An image processor in a webcam, 8 × 8 and 0.9 high, radiates noise and gives off 1.2 W, and it needs a screen that lets the heat out and comes off for inspection. Measured from the board's face and the chip's centre, four spring clips for a 0.2 wall stand at x = ±4.9, y = −3 and 0.6, each 2.4 long and 1.0 high on a strip 0.1 thick. A cooled metal face lies 2.2 from the board, and soft thermal pads, 7 × 7 and 0.75 thick, go on both sides of the screen and work best squeezed to about 0.55; the yearly need is 100,000.

The screen is part of the heat path, so its height comes from the pads. Chip 0.9, pad 0.55, lid 0.2 and pad 0.55 add up to the 2.2 available. The lid's outer face therefore lies 1.65 from the board. The walls are 1.55 high, because they stand on the clips' 0.1 strip.

Nickel silver strip, 0.2 thick, fits the clips, springs a little and needs no plating. A cross is blanked and its four walls are folded up, with 0.2 inside the bends.

It measures 10 × 10 outside, which puts the wall's middle at 4.9, in the clips, and leaves 0.8 round the chip. The corners are notched by 0.6, so the folds don't tear and no corner has to be drawn. The lid is flat and unpierced, so both pads touch it over their whole area.

CAD program (build123d, mm):

```python
"""Shield can. Its lid lies on z = 0 and its four walls stand up. It is pushed into its clips after the board is soldered and inspected."""

from build123d import *

CHIP_HIGH = 0.9
CAN, CAN_T, CAN_NOTCH = 10, 0.2, 0.6
CLIP_T = 0.1
PAD_SQUEEZED = 0.55
CAN_HIGH = CHIP_HIGH + PAD_SQUEEZED + CAN_T

with BuildPart() as can:
    for plane in (Plane.XZ, Plane.YZ):
        with BuildSketch(plane) as channel:
            Rectangle(CAN, CAN_HIGH - CLIP_T, align=(Align.CENTER, Align.MIN))
            fillet(channel.vertices().group_by(Axis.Y)[0], 2 * CAN_T)
            with Locations((0, CAN_T)):
                RectangleRounded(CAN - 2 * CAN_T, 2 * CAN_HIGH, CAN_T, align=(Align.CENTER, Align.MIN), mode=Mode.SUBTRACT)
        extrude(amount=CAN / 2 - CAN_NOTCH, both=True)

result = can.part
```
